This plate is the middle of a robot's sack gripper: it hangs from two bars above and carries the frame, the press cylinder and the valves. From its centre, the bars run along y at x = ±90 with M8 screws at y = 0 and ±60; below are two 40 mm wide slotted beams along y at x = ±140 with M8 nuts at y = ±112, and a 48 by 112 press cylinder with M8 threads at (±15, ±48); on top are a valve block with M6 screws at (110, ±84) and hose clips with M6 screws at (0, ±112). Gripper and sack weigh 110 kg, doubled when the arm accelerates; 300 are needed a year.

All neighbours lie flat against one face or the other, so a plain plate is enough. It is 320 mm wide, which brings its edges level with the beams' outer sides, and 260 long, 18 mm beyond the beams' screws.

The bars hold it 50 mm inside the beams. Half of 2.2 kN on that lever is about 54 N m. Across the row of holes at the bar, 233 mm of width remain, and at 14 mm thickness the stress is only 7 MPa. The thickness also gives the four M6 threads over two diameters of hold, so the valves and clips need no nuts.

6061-T6 keeps it near 3 kg, and what the gripper saves, the sack may weigh. The outline is laser-cut. The fourteen 9 mm holes and the threads are drilled in a jig, so they match the beams and the cylinder.

CAD program (CadQuery, mm):

```python
"""Gripper deck."""

import cadquery as cq

SIDES = (1, -1)
CLEAR = {8: 9}
ADAPTER_LENGTH, WEB_THICK = 200, 16
DECK = (320, 260, 14)
BEAM_X = 140

WEB_X, WEB_SCREWS = ADAPTER_LENGTH / 2 - WEB_THICK / 2 - 2, (-60, 0, 60)
VALVE_FOOT_X = 110

result = (
    cq.Workplane("XY")
    .box(*DECK, centered=(True, True, False))
    .edges("|Z")
    .fillet(8)
    .faces(">Z")
    .workplane(origin=(0, 0, DECK[2]))
    # screws
    .rarray(2 * BEAM_X, 2 * 112, 2, 2)
    .hole(CLEAR[8])
    .rarray(2 * 15, 2 * 48, 2, 2)
    .hole(CLEAR[8])
    .pushPoints([(WEB_X * side, y) for side in SIDES for y in WEB_SCREWS])
    .hole(CLEAR[8])
    # clip screws
    .pushPoints([(0, 112 * side) for side in SIDES])
    .hole(6)
    # valve screws
    .pushPoints([(VALVE_FOOT_X, 42 * side) for side in SIDES])
    .hole(6)
) if False else None

deck = cq.Workplane("XY").box(*DECK, centered=(True, True, False)).edges("|Z").fillet(8)

# screws
screws = [(x * BEAM_X, y * 112) for x in SIDES for y in SIDES]
screws += [(x * 15, y * 48) for x in SIDES for y in SIDES]
screws += [(WEB_X * side, y) for side in SIDES for y in WEB_SCREWS]
deck = deck.cut(cq.Workplane("XY").pushPoints(screws).circle(CLEAR[8] / 2).extrude(DECK[2]))

# clip screws, valve screws
tapped = [(0, 112 * side) for side in SIDES] + [(VALVE_FOOT_X, 84 * side) for side in SIDES]
deck = deck.cut(cq.Workplane("XY").pushPoints(tapped).circle(6 / 2).extrude(DECK[2]))

result = deck
```
